- Lower half of a drone's streamlined cover; it closes the underside around a deck.
- Datum: the plane of six M3 seats on the frame, at the aircraft's centre; x points to the tail.
- Seats: x ±45, y ±61, and x ±150, y 0.
- Upper cover: its flat rim lies 76 mm above the seats, 972 mm long and 396 mm wide, pointed at both ends, with 14 fastener holes.
- Deck, inside the cover: 2 mm thick, its underside 53.5 mm above the seats; from x -325 to 345, 96 mm wide, with four arms that reach y ±94 at x -46 and 160.
- Must pass through: four posts at x ±125, y ±38; a flight controller 94 x 44 mm at the centre; a 40 mm wide strap at x -222, whose 30 mm folded end enters from below; a hose and a lead at x 276, y 0 and 22; a thin lead at x 199, y -12; lamp leads near both tips.
- Propellers 737 mm across turn at x ±460, y ±460, with blade tips up to 37 mm above the seats.
- Air loads only; outdoors. 20 a year.

This is a large, thin, shallow pan at 20 a year, which suits thermoforming: one raised tool and a router. ABS sheet with a 1 mm skin is light and tough enough for air loads.

The floor rests on the six seats. From there the sides slope outward to a flat flange that meets the upper cover. Along the middle they lean 45 degrees or more from vertical, so the pan leaves its tool easily. The slope also keeps the skin clear of the propellers. Where the front discs reach under the edge, the pan is about 67 mm above the seats, some 30 mm over the blades.

One window of 278 x 106 mm lets posts and flight controller through together. The strap's window is 44 x 46 mm, long enough for its folded end to pass. Smaller ones serve hose and leads, and 6 mm holes the lamps.

The flange has fourteen 3.1 mm holes that match the upper cover. All holes are drilled in a jig after trimming.

The part in FreeCAD (millimetres):

```python
"""Belly. The plane of the seats is z = 571; x = y = 0 is the aircraft's centre."""

import math

import FreeCAD as App
import Part
from FreeCAD import Vector

Z_ARM = 540  # plane of the drone's arms, 31 below the seats
M3_CLEAR = 3.4
PLATE_GAP = 46
PLATE_HALF = 160
WINDOW_R = 6
Z_UPPER = Z_ARM + PLATE_GAP / 2
TANK_D = 139
OUTLET_X = 276
SKIN = 1
Z_CHINE, SKIRT = 647, 5
CHINE = ((-490, 0, 20), (-281, 203, 150), (75, 173, 1500), (360, 119, 200), (500, 0, 18))  # x, half width, radius
SEAM_STATIONS = (-300, -180, -60, 60, 180, 300, 385)
SEAM_EDGE = 5
SEAM_HOLE = 3.1
BELLY_STANDOFF = 8
Z_BELLY = Z_UPPER + BELLY_STANDOFF
BELLY = (  # x, half width at the rim and at the floor, floor z
    (-440, 12, 6, 647), (-270, 176, 50, 594), (-195, 182, 73, Z_BELLY), (100, 153, 72, Z_BELLY), (162, 143, 62, Z_BELLY), (312, 111, 50, 597), (338, 105, 44, 616), (440, 32, 12, 647))
BELLY_SCREWS = [(x, y) for x in (-45, 45) for y in (-61, 61)] + [(-150, 0), (150, 0)]
WIRE_X, WIRE_Y, STRAP_X = 199, -12, -222
BELLY_WINDOWS = ((0, 0, 278, 106), (STRAP_X + 11, 0, 44, 46), (OUTLET_X, 10, 16, 38), (WIRE_X, WIRE_Y, 14, 14))
LAMP_X = (-484, 493)
LAMP_L = 30
LAMP_LEAD = 11
LAMP_HOLE = 6


def outline(corners):
    """A face through the corners (x, y, radius)."""
    points = [Vector(x, y, 0) for x, y, radius in corners]
    arcs = []
    for i, (x, y, radius) in enumerate(corners):
        at = points[i]
        a = (points[i - 1] - at).normalize()
        b = (points[(i + 1) % len(points)] - at).normalize()
        half = a.getAngle(b) / 2
        setback = radius / math.tan(half)
        middle = at + (a + b).normalize() * (radius / math.sin(half) - radius)
        arcs.append((at + a * setback, middle, at + b * setback))
    edges = []
    for i, (start, middle, end) in enumerate(arcs):
        edges.append(Part.LineSegment(arcs[i - 1][2], start).toShape())
        edges.append(Part.Arc(start, middle, end).toShape())
    return Part.Face(Part.Wire(edges))


def both_sides(half):
    """The corners of one side, followed by their mirror images across x."""
    return [*half, *[(c[0], -c[1], *c[2:]) for c in reversed(half) if c[1]]]


def windows(rows, radius=WINDOW_R):
    return [outline(both_sides([(length / 2, width / 2, radius), (-length / 2, width / 2, radius)])).translated(Vector(x, y, 0)) for x, y, length, width in rows]


def mitre(before, at, after, inset):
    """The corner at, moved to the left of the way before - at - after by inset."""
    a, b = (at - before).normalize(), (after - at).normalize()
    return at + Vector(-a.y - b.y, a.x + b.x, 0) * (inset / (1 + a.dot(b)))


def seam_rivets():
    """(x, y) of the flange's fastener holes, SEAM_EDGE in from its outer edge."""
    line = outline(both_sides(CHINE)).makeOffset2D(-SEAM_EDGE).Wires[0]
    rivets = []
    for x in SEAM_STATIONS:
        station = Part.makeLine(Vector(x, 0, 0), Vector(x, 2 * PLATE_HALF, 0))
        y = round(line.distToShape(station)[1][0][0].y, 1)
        rivets += [(x, -y), (x, y)]
    return rivets


def belly_body(inset):
    sections, level = [], []
    for x, rim_y, floor_y, floor_z in BELLY:
        rim, floor = Vector(rim_y, Z_CHINE + SKIRT, 0), Vector(floor_y, floor_z, 0)
        a = mitre(Vector(0, floor_z, 0), floor, rim, inset)
        b = mitre(floor, rim, rim * 2 - floor, inset)
        sections.append(Part.makePolygon([Vector(x, a.x, a.y), Vector(x, b.x, b.y), Vector(x, -b.x, b.y), Vector(x, -a.x, a.y), Vector(x, a.x, a.y)]))
        if floor_z == Z_BELLY:
            level.append(Vector(x, a.x, a.y))
    body = Part.makeLoft(sections, True, True)

    # the level stretch of the floor is a single plane
    faces = [f for f in body.Faces if f.BoundBox.ZMax > Z_BELLY + inset + 1]
    other_side = [Vector(p.x, -p.y, p.z) for p in reversed(level)]
    faces.append(Part.Face(Part.makePolygon(level + other_side + level[:1])))
    shell = Part.makeCompound(faces)
    shell.sewShape()
    return Part.makeSolid(shell)


def lamp_holes():
    return [(LAMP_X[0] + LAMP_L + LAMP_LEAD, 0), (LAMP_X[1] - LAMP_L - LAMP_LEAD, 0)]


flange = outline(both_sides(CHINE)).translated(Vector(0, 0, Z_CHINE - SKIN)).extrude(Vector(0, 0, SKIN))
above = Part.makeBox(1200, 600, 50, Vector(-600, -300, Z_CHINE - SKIN))
pan = flange.fuse(belly_body(0).cut(above))
pan = pan.cut(belly_body(SKIN)).removeSplitter()

holes = [w.translated(Vector(0, 0, Z_UPPER)).extrude(Vector(0, 0, TANK_D)) for w in windows(BELLY_WINDOWS)]
for places, diameter in ((BELLY_SCREWS, M3_CLEAR), (lamp_holes(), LAMP_HOLE), (seam_rivets(), SEAM_HOLE)):
    for x, y in places:
        holes.append(Part.makeCylinder(diameter / 2, TANK_D, Vector(x, y, Z_UPPER)))

result = pan.cut(holes)
Part.show(result)
```
